Needed: the small lever that turns a robot's two eyes.

- It sits on a 4.95 mm steel shaft and must be set to any angle on it, then held.
- A flat link, 3 mm thick with a 4.3 mm hole, pushes it at 20 mm from the shaft's axis. The servo's own horn has the same radius, and the eyes must copy its angle.
- The link runs close beside the lever's face. On the other side there are 15 mm along the shaft before the next plate.
- The servo stalls at 1.07 N m, so the link can push with 53 N. Normal running is about 15 N.
- Movement ±20°, dry, indoors, hidden inside the head.
- Ten a year.

At ten a year, a lever with its pin and hub in one piece is cheapest sintered in PA12. It is hidden, so it stays unpainted.

The arm is 9 mm wide and 3 mm thick. Its 4 mm pin stands 20 mm from the shaft, like the servo's horn, so the linkage is a parallelogram. The pin is 5 mm long and carries the 3 mm link close to its root. At stall the root sees 53 N × 1.7 mm = 90 N mm, or about 14 MPa, which nylon bears.

The hub is 14 mm across and 10 mm long, with a 5.2 mm bore. A thread cut in nylon would not hold a set screw for long, so the hub has a 4 mm seat for an M3 heat-set insert. It lies at 5.5 mm height, just above the arm and square to it, where a key can reach.

The set screw alone would not hold the lever. It pushes the insert out of its seat, whose 50 mm² of nylon bear about 5 MPa for long, or 250 N. With friction of 0.2 at the screw's tip and again at the far side of the bore, that grips with 0.4 × 250 N × 2.5 mm = 0.25 N m, while normal running asks 0.3 N m and a stall 1.07 N m. So the hub has a 2 mm hole right through it at the same height, in line with the arm. Once the screw holds the set angle, the hole is drilled on through the shaft, from the side away from the arm and with the eyelids shut. It takes a 2 × 14 mm spring pin, which carries the stall and then presses on the nylon with about 13 MPa.

CAD program (OpenSCAD, mm):

```openscad
// Eye crank.

$fn = 96;
eps = 0.01;

EYE_SHAFT = 5;
CLEAR_3 = 3.4;
INSERT_D = 4;
INSERT_LENGTH = 4;

CRANK = 20;
CRANK_PIN_D = 4;
CRANK_PIN = 5;
HUB_D = 14;
HUB_H = 10;
ARM_W = 9;
ARM_T = 3;
ARM_R = 4;
CRANK_SCREW = 5.5;
CROSS_PIN = 2;               // spring pin 2 x 14; its hole is drilled on through the shaft once the angle is set

// For an M3 heat-set insert whose set screw bears on a shaft; runs along +Z.
module insert_seat() {
    translate([0, 0, -eps]) {
        cylinder(d = INSERT_D, h = INSERT_LENGTH + eps);
        cylinder(d = CLEAR_3, h = INSERT_LENGTH + 1.5 + eps);
    }
}

module arm() {
    linear_extrude(ARM_T)
        offset(r = ARM_R) offset(delta = -ARM_R)
            translate([0, -ARM_W / 2])
                square([CRANK + ARM_W / 2, ARM_W]);
}

difference() {
    union() {
        arm();
        cylinder(d = HUB_D, h = HUB_H);
        translate([CRANK, 0, -CRANK_PIN])
            cylinder(d = CRANK_PIN_D, h = CRANK_PIN + eps);
    }

    translate([0, 0, -eps])
        cylinder(d = EYE_SHAFT + 0.2, h = HUB_H + 2 * eps);

    translate([0, -HUB_D / 2, CRANK_SCREW])
        rotate([-90, 0, 0])
            insert_seat();

    translate([-HUB_D, 0, CRANK_SCREW])
        rotate([0, 90, 0])
            cylinder(d = CROSS_PIN, h = 2 * HUB_D);
}
```
